The lid of an outdoor panel socket keeps rain out and hooks the plug. Depths are from the mouth, heights from its axis.

The mouth is 59.1 mm across, with a keyway 7.4 mm wide reaching 35.4 mm down. Its lip stands 3 mm outside this outline and bears a ridge 0.8 mm high, which runs 1.5 mm outside the outline. A foam ring, 3.9 mm wide and 2 mm thick, must lie with its face 0.3 mm before the mouth, so that the ridge sinks 0.5 mm into it.

The lid turns on a 5 mm pin at depth 19, height 45, between ears 23.7 mm apart. At 95°, lugs beside the ears stop it, 11 mm behind and 9 mm below the pin. Round the pin sits a spring, 13.5 mm across and 17 mm long, whose 19 mm leg pushes the lid shut.

Loads: a 50 N thumb at the stop, and a 150 N tug from the plug's nose, 30.5 mm below the axis. A 28 × 22 mm label goes on the front. Flame-retardant; 100,000 a year.

Thumb and plug both tug at this part, so it is tough PA6 V0, injection moulded, with side pins for the 5.25 mm hinge bores.

The top is 2.5 mm thick, stiffened by five ribs. The skirt follows the keyway, and that bulge is the thumb tab, 86 mm from the pin. At the stop, 50 × 86 = 4,300 N·mm goes through two arms, which a web 2.3 mm thick under the pin and 3.6 mm at mid-length joins into a stiffer channel. The spring's leg presses on this web.

Spurs behind the pin reach 13 mm and land on the lugs with 4,300/11 = 390 N in all.

The hook is 6.4 mm wide, so it lies in the keyway when the lid is shut. A gusset 2.8 mm wide backs it against the tug.

The part in CadQuery (millimetres):

```python
"""Lid."""

from math import cos, hypot, radians, sin, sqrt, tan
import cadquery as cq

DRAFT, WALL = 0.6, 2.5
BORE_R = 29.55
INSERT_R = 23.5
KEY_R, KEY_AT = 3.7, 31.7
FACE = 3
HINGE_DEEP, HINGE_UP = 19, 45
EAR_IN = 11.7
PIN_D = 5
LID_BORE = PIN_D + 0.25
HEEL, HEEL_LONG, EYE = 9, 4.6, (6, 2.7)
SPUR_BACK = 8
SPUR_UP = 13
LID_TOP, LID_EDGE, SKIRT = -6.5, 1.2, (4, 6)
ARM_IN, ARM_OUT, ARM_TOP = 8.7, 11.6, (38.3, 52.2)
CATCH_AT, CATCH_WIDE, CATCH_TIP = 30.5, 4, 6.5
CATCH_R, HOOK, GUSSET = 3.2, 4, (2.8, 18)
WEB_T, CRADLE = 1.8, 2.5  # web and heel reach past the pin and cradle the spring
LID_RIB, PAD_AT = 1.5, 20
SEAL = (-0.2, 3.7)
SEAL_SEAT = -2.3
LABEL, LABEL_UP, LABEL_T = (28, 22), 10.5, 0.2
WIRE = 1.5
COIL_R = 6
LEG = 19
LEG_DIP = 6
COIL_OUT = COIL_R + WIRE / 2


def across(depth):
    """The plane across the socket at a depth."""
    return cq.Workplane("XY", origin=(0, 0, -depth))


def side(x):
    """The side view at x, drawn as (depth, height)."""
    return cq.Workplane(cq.Plane(origin=(x, 0, 0), xDir=(0, 0, -1), normal=(1, 0, 0)))


def polar(radius, angle):
    return radius * cos(radians(angle)), radius * sin(radians(angle))


def turned(*profile):
    """A round body from (radius, depth) corners."""
    return (
        cq.Workplane("XZ")
        .polyline([(r, -depth) for r, depth in profile])
        .close()
        .revolve(360, (0, 0, 0), (0, 1, 0))
    )


def mouth(plane, off, blend):
    """The outline of bore and keyway, grown by off."""
    bore, key = BORE_R + off, KEY_R + off
    # centre of the blend between the two rounds
    y = -((bore + blend) ** 2 - (key + blend) ** 2 + KEY_AT**2) / (2 * KEY_AT)
    x = sqrt((bore + blend) ** 2 - y**2)
    on_bore = bore / (bore + blend)
    on_key = key / (key + blend)
    return (
        plane.moveTo(0, bore)
        .threePointArc((bore, 0), (x * on_bore, y * on_bore))
        .tangentArcPoint((x * on_key, -KEY_AT + (y + KEY_AT) * on_key), relative=False)
        .tangentArcPoint((0, -KEY_AT - key), relative=False)
        .mirrorY()
    )


def web_underside():
    """The lower edge of web and arms, from the skirt to behind the pin."""
    return (LID_EDGE, BORE_R + 2), (HINGE_DEEP + CRADLE, HINGE_UP - COIL_OUT - WEB_T)


def spur():
    """The corners of the spur behind the heel, from its foot over its tip."""
    corners = [(SPUR_BACK, -PIN_D / 2), (SPUR_BACK, SPUR_UP), (SPUR_BACK - WALL, SPUR_UP), (0, HEEL)]
    return [(HINGE_DEEP + x, HINGE_UP + y) for x, y in corners]


root, tail = web_underside()
seat = (HINGE_DEEP, HINGE_UP - COIL_OUT / cos(radians(LEG_DIP)))
leg = polar(LEG + 3.5, LEG_DIP)

arm = (  # its spur takes a thumb's force at the stop
    side(-EAR_IN)
    .polyline([(LID_TOP, BORE_R + 1), root, tail, *spur(), (HINGE_DEEP, ARM_TOP[1]), (LID_TOP, ARM_TOP[0])])
    .close()
    .extrude(2 * EAR_IN)
    .edges(cq.selectors.NearestToPointSelector((0, ARM_TOP[0], -LID_TOP)))
    .fillet(3)
    .edges(cq.selectors.NearestToPointSelector((0, HINGE_UP - PIN_D / 2, -HINGE_DEEP - SPUR_BACK)))
    .fillet(6)
)
arms = (  # two arms, drafted both ways from the pin
    across(HINGE_DEEP)
    .rarray(ARM_IN + ARM_OUT, 1, 2, 1)
    .rect(ARM_OUT - ARM_IN, 3 * HINGE_UP)
    .extrude(HINGE_UP, both=True, taper=DRAFT)
    .intersect(arm)
)
web = (  # it makes a channel of the arms, and the spring's leg presses on it
    side(-ARM_IN - 1)
    .polyline([
        (root[0] - 5, root[1]), root, tail,
        (seat[0] + CRADLE, seat[1] - 0.3), seat, (seat[0] - leg[0], seat[1] - leg[1]),
    ])
    .close()
    .extrude(2 * (ARM_IN + 1))
)

lid = (
    mouth(across(LID_EDGE), SKIRT[1], blend=2)
    .extrude(LID_EDGE - LID_TOP, taper=DRAFT)
    .faces(">Z")
    .edges()
    .fillet(1.6)
    .union(arms)
    .union(web)
)

heel = cq.Sketch().rect(2 * ARM_OUT, HEEL / 2).vertices(">Y").fillet(1.8)
for long in (HEEL_LONG, -CRADLE):
    grown = abs(long) * tan(radians(DRAFT))
    notch = (
        across(HINGE_DEEP - long)
        .center(0, HINGE_UP)
        .rect(2 * (ARM_IN + grown), 2 * (COIL_OUT + grown) + 1)
        .extrude(-long, taper=DRAFT)
    )
    lid = lid.union(
        across(HINGE_DEEP)
        .center(0, HINGE_UP + HEEL * 3 / 4)
        .placeSketch(heel)
        .extrude(long, taper=DRAFT)
        .cut(notch)
    )

# an eye at each end, no hair slot beside it
eyes = (
    across(HINGE_DEEP - HEEL_LONG)
    .center(0, HINGE_UP + HEEL - 0.9 - EYE[1] / 2)
    .rarray(2 * (ARM_OUT - 0.9) - EYE[0], 1, 2, 1)
    .rect(*EYE)
    .extrude(-3)
    .edges("|Z")
    .fillet(1)
)
lid = lid.cut(eyes)

# Inside: a seat for the seal
for at, radius in ((0, BORE_R), (-KEY_AT, KEY_R)):
    lid = lid.cut(
        across(HINGE_DEEP)
        .center(0, at)
        .circle(radius + SKIRT[0] + 0.1)
        .extrude(HINGE_DEEP - SEAL_SEAT, taper=DRAFT)
    )
well_deep = SEAL_SEAT - LID_TOP - WALL
well = (  # it leaves a pad at the arms' root
    across(SEAL_SEAT)
    .circle(BORE_R + SEAL[0])
    .extrude(well_deep, taper=DRAFT)
    .intersect(
        across(SEAL_SEAT)
        .center(0, PAD_AT - 2 * BORE_R)
        .rect(4 * BORE_R, 4 * BORE_R)
        .extrude(well_deep, taper=DRAFT)
    )
)
lid = lid.cut(well)

# ribs keep the lid from bowing when the plug is tugged
ribs = (
    across(LID_TOP + WALL)
    .rarray((ARM_IN + ARM_OUT) / 2, 1, 5, 1)
    .rect(LID_RIB, 2 * BORE_R + WALL)
    .extrude(LID_TOP + WALL - LID_EDGE, taper=DRAFT)
    .intersect(turned((0, LID_TOP), (BORE_R + SEAL[1], LID_TOP), (INSERT_R, FACE), (0, FACE)))
)
lid = lid.union(ribs)

# The catch drops behind the plug's nose, and lies in the keyway when the lid is shut
hook = (
    side(-CATCH_WIDE)
    .polyline([(x, y - CATCH_AT) for x, y in [
        (LID_TOP, -5), (CATCH_TIP - HOOK, -5), (CATCH_TIP, -2), (CATCH_TIP, -0.2),
        (CATCH_TIP - HOOK, 0), (LID_EDGE + 0.2, 7), (LID_TOP + WALL, GUSSET[1] - 2), (LID_TOP, GUSSET[1] - 2),
    ]])
    .close()
    .extrude(2 * CATCH_WIDE)
    .faces("<Z")
    .edges("|X")
    .fillet(0.6)
)
gusset = (
    across(LID_TOP + WALL)
    .center(0, -KEY_AT + GUSSET[1] / 2)
    .rect(*GUSSET)
    .extrude(LID_TOP - CATCH_TIP, taper=DRAFT)
)
catch = (
    turned(
        (0, LID_TOP + WALL), (CATCH_R + 0.1, LID_TOP + WALL), (CATCH_R, CATCH_TIP - HOOK),
        (CATCH_WIDE / 2, CATCH_TIP), (0, CATCH_TIP),
    )
    .translate((0, -KEY_AT, 0))
    .intersect(cq.Workplane("XY").box(20, 20, 40).translate((0, -CATCH_AT - 10, 0)))
    .union(gusset)
    .intersect(hook)
)
lid = lid.union(catch)

label = (
    across(LID_TOP)
    .center(0, LABEL_UP)
    .rect(LABEL[0] + 0.5, LABEL[1] + 0.5)
    .extrude(-LABEL_T)
    .edges("|Z")
    .fillet(1.7)
)
bore = side(-EAR_IN).center(HINGE_DEEP, HINGE_UP).circle(LID_BORE / 2).extrude(2 * EAR_IN)

result = lid.cut(label).cut(bore)
```
